Turning this small wheel sets how much grain runs into a mill. It screws down a fixed upright post and presses on the handle of a fork, which lifts a gate. Heights are from the case's top.

- Post: M12 x 1.75, threaded from 124 to 235 mm.
- Handle: a flat pad with a 22 mm hole round the post. The wheel meets it at 171 mm with the gate shut and at 155 mm wide open; the pad tilts by up to 9 degrees.
- The handle ends in a 32 mm ball centred 44 mm from the post, its top up to 8 mm above the meeting point.
- Push on the pad: up to 36 N, with finger effort.
- The mill shakes, and the setting must not creep.
- 150 a year.

Fingers need a rim clear of the handle and its ball, so the wheel stands on a long hub. The hub reaches 32 mm below the wheel's middle, which puts the rim's underside 26 mm above the pad and 18 mm above the ball.

The hub's end is 26 mm across, 2 mm a side more than the pad's hole, and presses the tilted pad with its edge. From shut to wide open takes about nine turns, fine enough to trim the flow.

The rim is 60 mm across with six lobes for the fingers. Wheel and hub are one sand casting in grey iron, with draft and rounded edges, tapped M12 right through.

Against creep, a cross hole tapped M6 in the hub takes a nylon-tipped screw that drags on the post's thread. Nothing stops the wheel from being screwed off the top.

CAD program (FreeCAD, mm):

```python
"""Feed wheel, hub down. z = 0 is the middle of the rim, not the case's top."""

from math import acos, atan2, cos, hypot, pi, radians, sin, tan

import FreeCAD as App
import Part
from FreeCAD import Vector

FEED_D = 60
FEED_T = 12
FEED_LOBES = 6
FEED_HUB_D = 26
FEED_HUB_L = 32


def polar(r, angle):
    return Vector(r * cos(angle), r * sin(angle), 0)


def lobed_outline(root_r, lobe_at, lobe_r, corner_r, lobes):
    # centre of the corner arc between the root circle and a lobe on +x
    corner_at = root_r + corner_r
    root_a = acos((corner_at**2 + lobe_at**2 - (lobe_r + corner_r) ** 2) / (2 * corner_at * lobe_at))
    corner = polar(corner_at, root_a)

    # where the corner arc meets the lobe
    share = lobe_r / (lobe_r + corner_r)
    lobe = Vector(lobe_at, 0, 0)
    flank = lobe + (corner - lobe) * share
    flank_r, flank_a = hypot(flank.x, flank.y), atan2(flank.y, flank.x)

    # middle of the corner arc
    towards = (polar(root_r, root_a) - corner) + (flank - corner)
    middle = corner + towards * (corner_r / towards.Length)
    middle_r, middle_a = hypot(middle.x, middle.y), atan2(middle.y, middle.x)

    step = 2 * pi / lobes
    edges = []
    for i in range(lobes):
        a = i * step
        root_start = polar(root_r, a - step + root_a)
        root_end = polar(root_r, a - root_a)
        lobe_start = polar(flank_r, a - flank_a)
        lobe_end = polar(flank_r, a + flank_a)
        next_root = polar(root_r, a + root_a)
        edges += [
            Part.Arc(root_start, polar(root_r, a - step / 2), root_end).toShape(),
            Part.Arc(root_end, polar(middle_r, a - middle_a), lobe_start).toShape(),
            Part.Arc(lobe_start, polar(lobe_at + lobe_r, a), lobe_end).toShape(),
            Part.Arc(lobe_end, polar(middle_r, a + middle_a), next_root).toShape(),
        ]
    return Part.Wire(edges)


def lobed(d, thick, lobes, lobe_r):
    root_r = d / 2 - lobe_r * 0.7
    lobe_at = d / 2 - lobe_r
    corner_r = 3

    # 5 degrees of draft from the middle of the rim to its face
    inset = thick / 2 * tan(radians(5))
    middle = lobed_outline(root_r, lobe_at, lobe_r, corner_r, lobes)
    top = lobed_outline(root_r - inset, lobe_at, lobe_r - inset, corner_r + inset, lobes)
    top.translate(Vector(0, 0, thick / 2))

    half = Part.makeLoft([middle, top], True, True)
    top_edges = [e for e in half.Edges if e.BoundBox.ZMin > thick / 2 - 0.01]
    half = half.makeFillet(3, top_edges)
    return half.fuse(half.mirror(Vector(0, 0, 0), Vector(0, 0, 1)))


def feed_wheel_casting():
    hub = Part.makeCone(
        FEED_HUB_D / 2, FEED_HUB_D / 2 + 1.5, FEED_HUB_L, Vector(0, 0, -FEED_HUB_L)
    )
    casting = lobed(FEED_D, FEED_T, FEED_LOBES, 9).fuse(hub).removeSplitter()

    # the circle where the hub meets the rim
    foot = Vector(0, 0, -FEED_T / 2)
    hub_edge = min(casting.Edges, key=lambda e: e.CenterOfMass.distanceToPoint(foot))
    return casting.makeFillet(3, [hub_edge])


blank = feed_wheel_casting()

# M12 thread right through the hub
bore = Part.makeCylinder(12 / 2, FEED_HUB_L + FEED_T, Vector(0, 0, -FEED_HUB_L - 1))
piece = blank.cut(bore)

# M6 for the drag screw
drag_screw = Part.makeCylinder(
    6 / 2, 11, Vector(0, FEED_HUB_D / 2 + 1, -FEED_HUB_L / 2), Vector(0, -1, 0)
)

result = piece.cut(drag_screw)
Part.show(result)
```
